- Joins a drone's fixed arm tube to two folding rotor arms; a wire loom for each and cooling air pass inside.
- Datum: junction centre, x outward, z up.
- Tube: 31.75 mm, ending at x = -14, with level 3.3 mm rivet holes at x = -48. A clip stands at x = -71.
- Arms: 40° left and right, in a plane rising 2.5° outward.
- Fold pins: 5 mm, 34 mm along each arm, 19.5 mm to its outer side. Outward fold: left 102°, right 87°.
- Hinge halves: lugs 14 mm apart, radius 6.5, heel 12 mm past the pin; brake washer 1.55 mm. They lap on a slant, from 9 mm pin-side to 4 mm beyond the axis, 33 mm past the pin.
- Lock sleeve: cone, 33.2 mm there, widening 4° a side inward.
- Aerial: 7 mm stem from below, x = 12, seat z = -22.
- Load: 50 N up, 410 mm past each pin.
- Spray; 40,000 a year.

Three bores meet inside, and each branch's narrows behind its hinge and widens again, so steel cores could not be withdrawn. I cast the fork in A356 in a gravity die, round one three-armed sand core that also forms the slanted faces.

Each branch carries 50 x 0.41 = 20.5 N m at its pin. Its wall is 3 mm, round a 27.5 mm bore. Left round, that bore would leave a skin of under 0.1 mm beside the room for the hinge lugs, because 5.45 mm below the axis, where that room begins, the bore still reaches 12.62 mm out and the room starts at 12.7 mm. So it is flat behind the knuckle, which keeps 3 mm of metal, and the flat ends in a round lip for the wires to bend over.

The knuckle has 4 mm round the pin and is webbed to the branch. Small ribs stop the folded arms, and a web fills the crotch.

The tube's socket is bored to 32 mm over 45 mm of length, for glue; rivets clock and back up the bond. Rivet and pin holes are drilled in one jig that locates on this bore, so both arms lie true to the tube.

The model, in FreeCAD:

```python
"""Fork."""

import math
import FreeCAD as App
import Part
from FreeCAD import Vector

DIE_DRAFT = math.tan(math.radians(1.5))
ROOT_D = 31.75
RISE = 2.5
SPREAD = 40
FORK_D, FORK_SOCKET_D, SPRUE_PAD = 33.5, 36, 19.5
FORK_MOUTH, FORK_SHOULDER = 59, 14  # the root tube's socket, behind the fork's centre
PIN_X = 34
PIN_Y = 19.5
PIN_D = 5
TONGUE_END = 33
SCARF_Y = (9, -4)
TAPER_START, TAPER_END_D, TAPER = 16, 33.2, math.tan(math.radians(4))  # the cone that fork and hinge end make together
FOLD = {1: 102, -1: 87}  # by side: each branch folds toward one of the neighbouring fork's, and one of the two lies inside the other
ROOT_SEAT = 32
RIVET_HOLE = 3.3
FORK_RIVET = 48
LUG_R, LUG_GAP, LUG_HEEL, LUG_PLAY, BRAKE = 6.5, 14, 12, 0.3, 1.55  # the rubber brake washer is squeezed to this
KNUCKLE_WALL = 3  # between the fork's bore and the room for the lugs
AERIAL_X = 12
AERIAL_SEAT = -22
AERIAL_STEM = (7, 6)

BACK_X = App.Placement(Vector(0, 0, 0), App.Rotation(Vector(0, -1, 0), Vector(0, 0, 1), Vector(-1, 0, 0)))


def upright(x, y, z=0):
    return App.Placement(Vector(x, y, z), App.Rotation())


def turn(axis, angle):
    return App.Placement(Vector(0, 0, 0), App.Rotation(axis, angle))


def polar(radius, angle, aside=0):
    c, s = math.cos(math.radians(angle)), math.sin(math.radians(angle))
    return (radius * c - aside * s, radius * s + aside * c)


def corner(points, i):
    """A corner, the ways to its neighbours, the way between them and half the angle."""
    here, before, after = (Vector(p[0], p[1], 0) for p in (points[i], points[i - 1], points[(i + 1) % len(points)]))
    a = (before - here).normalize()
    b = (after - here).normalize()
    return here, a, b, (a + b).normalize(), a.getAngle(b) / 2


def outline(points):
    """A face through points (u, v) or (u, v, corner radius)."""
    trace = []
    for i, p in enumerate(points):
        if len(p) > 2:
            here, a, b, inward, half = corner(points, i)
            radius = p[2]
            reach = radius / math.tan(half)
            trace.append([here + a * reach, here + inward * (radius / math.sin(half) - radius), here + b * reach])
        else:
            trace.append([Vector(p[0], p[1], 0)])
    edges = []
    for i, part in enumerate(trace):
        if len(part) == 3:
            edges.append(Part.Arc(*part).toShape())
        edges.append(Part.LineSegment(part[-1], trace[(i + 1) % len(trace)][0]).toShape())
    return Part.Face(Part.Wire(edges))


def prism(points, thickness, plane):
    """A plate that has the plane at its middle."""
    face = outline(points).translated(Vector(0, 0, -thickness / 2))
    return face.extrude(Vector(0, 0, thickness)).transformed(plane.toMatrix())


def drafted_prism(points, height, plane, draft):
    """A convex prism that stands on the plane and narrows toward its end."""
    inset = abs(height) * math.tan(math.radians(draft))
    base, end = [], []
    for i in range(len(points)):
        here, a, b, inward, half = corner(points, i)
        base.append(here)
        end.append(here + inward * (inset / math.sin(half)) + Vector(0, 0, height))
    wires = [Part.makePolygon([*base, base[0]]), Part.makePolygon([*end, end[0]])]
    return Part.makeLoft(wires, True, True).transformed(plane.toMatrix())


def boss(profile, plane=App.Placement()):
    """Revolves a profile of (radius, height) that is closed to the axis about the plane's z."""
    face = outline([(0, profile[0][1]), *profile, (0, profile[-1][1])])
    solid = face.revolve(Vector(0, 0, 0), Vector(0, 1, 0), 360)
    return solid.transformed((plane * turn(Vector(1, 0, 0), 90)).toMatrix())


def straight(d, start, end):
    return [(d / 2, start), (d / 2, end)]


def flared(d, start, end, slope):
    """A profile that is d across at its start and widens toward its end."""
    return [(d / 2, start), (d / 2 + abs(end - start) * slope, end)]


def taper_radius(x):
    return TAPER_END_D / 2 + (TONGUE_END - x) * TAPER


FORK_PLANE = turn(Vector(0, 1, 0), -RISE)
FORK_BORE = [(14.5, -15.5, 14), (14.5, FORK_MOUTH)]
STUB_BORE = straight(27.5, -PIN_X, TONGUE_END)
SCARF_SKIN = [(FORK_D / 2, TAPER_START - 4), *[(taper_radius(x), x) for x in (TAPER_START, TONGUE_END)]]
FOLD_AXIS = upright(0, PIN_Y)


def side_turn(side):
    return turn(Vector(1, 0, 0), 0 if side > 0 else 180)


def stub_plane(side):
    """At a fold pin: x along the branch, y the way it folds."""
    return FORK_PLANE * turn(Vector(0, 0, 1), side * SPREAD) * upright(PIN_X, 0) * side_turn(side)


def stub_axis(side):
    return stub_plane(side) * turn(Vector(1, 1, 1), 120)


def scarf(stub):
    """The room beyond the fork's slanted face, which the hinge end fills."""
    high, low = SCARF_Y
    end = TONGUE_END + 1
    return prism([(0, 21), (0, high), (TONGUE_END, low), (TONGUE_END, -21), (end, -21), (end, 21)], 42, stub)


def folded(side, x, y):
    """Where a point of the hinge end, given from the pin, lies when its branch is folded."""
    u, v = polar(x, FOLD[side], y)
    return (u, PIN_Y + v)


def stub_hollow(side):
    """A branch's bore. It is flat behind the knuckle, with a round lip for the wires to bend over"""
    flat = PIN_Y - LUG_R - LUG_PLAY - KNUCKLE_WALL
    hollow = boss(STUB_BORE, stub_axis(side))
    return hollow.cut(prism([(-20, FORK_D / 2), (-4, flat, 6), (0, flat, 1.5), (0, FORK_D / 2)], FORK_D, stub_plane(side)))


fork = boss([(FORK_SOCKET_D / 2, -19, 17), (FORK_SOCKET_D / 2, FORK_MOUTH - 5), (FORK_SOCKET_D / 2 - 0.5, FORK_MOUTH)], BACK_X)
for side in (-1, 1):
    stub = stub_plane(side)
    pin = stub * FOLD_AXIS * side_turn(side)
    fork = fork.fuse(boss([(FORK_D / 2, -PIN_X), *SCARF_SKIN], stub_axis(side)))
    fork = fork.cut(scarf(stub))
    for height in (LUG_GAP / 2, BRAKE - LUG_GAP / 2):
        fork = fork.fuse(drafted_prism([(-16, 11), (-5, PIN_Y + 3), (-0.5, PIN_Y + 3), (-0.5, 11)], side * height, stub, 2))  # the knuckle's web
        fork = fork.cut(boss(flared(2 * (LUG_R + LUG_PLAY), height, math.copysign(20, height), 2 * DIE_DRAFT), pin))
    knuckle = pin * turn(Vector(0, 0, 1), 180)  # the seam lies within the web
    fork = fork.fuse(boss([(LUG_R - 0.2, BRAKE - LUG_GAP / 2), (LUG_R, 0), (LUG_R - 0.25, LUG_GAP / 2)], knuckle))
    stop = [folded(side, x, y) for x, y in ((0, LUG_R - 1), (LUG_R - 1, LUG_R - 1), (LUG_R, LUG_R), (LUG_HEEL - 2, LUG_R), (LUG_HEEL - 2, LUG_R + 3))]
    fork = fork.fuse(prism([*stop, (-26, 15), (-7, 15)], 3, stub))  # the folded hinge end's heel meets this rib
fork = fork.fuse(prism([(24, 0), (40, -14), (40, 14)], 3, FORK_PLANE))  # web in the crotch
fork = fork.fuse(boss(flared(12, AERIAL_SEAT, 0, DIE_DRAFT), upright(AERIAL_X, 0)))
fork = fork.fuse(boss(flared(14, SPRUE_PAD, 0, 3 * DIE_DRAFT)))  # the sprue is cut off here
fork = fork.cut(boss(FORK_BORE, BACK_X))
for side in (-1, 1):
    fork = fork.cut(stub_hollow(side))

fork = fork.cut(boss([*straight(ROOT_SEAT, FORK_SHOULDER, FORK_MOUTH - 0.5), (ROOT_SEAT / 2 + 0.5, FORK_MOUTH)], BACK_X))
fork = fork.cut(Part.makeCylinder(RIVET_HOLE / 2, 2 * ROOT_D, Vector(-FORK_RIVET, -ROOT_D, 0), Vector(0, 1, 0)))
fork = fork.cut(boss(straight(AERIAL_STEM[0] + 0.1, AERIAL_SEAT, -5), upright(AERIAL_X, 0)))  # takes an aerial, or a plug
for side in (-1, 1):
    fork = fork.cut(boss(straight(PIN_D, -LUG_GAP, LUG_GAP), stub_plane(side) * FOLD_AXIS))

result = fork.removeSplitter()
Part.show(result)
```
